Users need to see drips and fittings behind the closed front of a pump module. Design the pane for its front cover.

- The cover's frame is 345 mm wide and 15 mm deep from its joint with the side covers. Its opening runs across the full width and round both ends. It is 90.6 mm high at the front, and its edges lean inward by 4 degrees.
- A ledge to bond to lies 12.5 mm ahead of the joint. It offers about 4 mm along top and bottom, and 13.5 mm at each end, out to 168.5 mm from the centreline.
- At mid-height, each side cover has a half-round notch in its front edge, 38.6 mm in diameter and 2.8 mm deep from the outside. The pane must fill both.

It is wiped clean and may meet an occasional solvent splash. Yearly need: 2,000.

A see-through pane that turns two corners and carries shaped ends calls for moulding. I use smoked polycarbonate for toughness. Acetonitrile can craze it, so splashes must be wiped off and a splash test is needed.

The pane is a shallow channel, 345 mm long, 90 high at the face and 2.5 thick. Its edges lean by the same 4 degrees as the opening, with 0.3 mm of gap at top and bottom. Its back lies flat on the ledge, where it is bonded. The inside of the channel is 340 mm wide and clears the ends of the ledge.

A half-round tab at each end reaches back past the joint into the side cover's notch. It is 38 mm in diameter, 0.3 mm smaller all round, and 2.3 mm thick. The outer corners are rounded by 1.5 mm.

The part in FreeCAD (millimetres):

```python
"""Window, in its place on the pump module: x from the centreline, y forward with the joint at 422, z up from the bench with mid-height at 101.6."""

import FreeCAD as App
import Part
from FreeCAD import Vector
from math import radians, tan

OUT, FACE, FRONT = 172.5, 422, 437  # outside of the side covers, their front end, face of the front covers
WALL = 2.5
DRAFT = 1
SHUT_OFF = 4
SIDE_Z = (17.1, 186.1)
MID = sum(SIDE_Z) / 2
BAND = 90
PAD_R = 19
X, Z = Vector(1, 0, 0), Vector(0, 0, 1)


def prism(points, way):
    """Extrudes a closed polygon along way."""
    return Part.Face(Part.makePolygon(points + points[:1])).extrude(way)


def drafted(x, y, z, w, h, length, draft=DRAFT):
    """A bar along y from the middle of its end, its width narrowing by the draft."""
    a = w / 2
    b = a - abs(length) * tan(radians(draft))
    low = z - h / 2
    return prism([Vector(x - a, y, low), Vector(x + a, y, low),
                  Vector(x + b, y + length, low), Vector(x - b, y + length, low)], Z * h)


def rounded_form(w, length, r):
    """A drafted bar from FACE, with its upright front edges rounded."""
    form = drafted(0, FACE, MID, w, BAND + 10, length)
    edges = [e for e in form.Edges
             if abs(e.CenterOfMass.y - FACE - length) < 0.01 and abs(e.CenterOfMass.x) > 1]
    return form.makeFillet(r, edges)


def finger_pads(z, r, out):
    arc = Part.Arc(Vector(-OUT, FACE, z - r), Vector(-OUT, FACE - r, z), Vector(-OUT, FACE, z + r))
    line = Part.LineSegment(Vector(-OUT, FACE, z + r), Vector(-OUT, FACE, z - r))
    half_round = Part.Face(Part.Wire([arc.toShape(), line.toShape()])).extrude(X * (2 * OUT))
    return [drafted(s * (out - 1.15), FACE, z, 2.3, 2 * r + 2, -(r + 1)).common(half_round)
            for s in (-1, 1)]


def window_band(play):
    front = (BAND + play) / 2
    back = front - (FRONT - FACE) * tan(radians(SHUT_OFF))
    return prism([Vector(-200, FRONT, MID - front), Vector(-200, FRONT, MID + front),
                  Vector(-200, FACE, MID + back), Vector(-200, FACE, MID - back)], X * 400)


def window_hollow():
    return rounded_form(2 * (OUT - WALL), FRONT - FACE - WALL, WALL / 2)


window = rounded_form(2 * OUT, FRONT - FACE, 1.5)
window = window.common(window_band(0))
window = window.cut(window_hollow())
window = window.multiFuse(finger_pads(MID, PAD_R, OUT - 0.1)).removeSplitter()

result = window
Part.show(result)
```
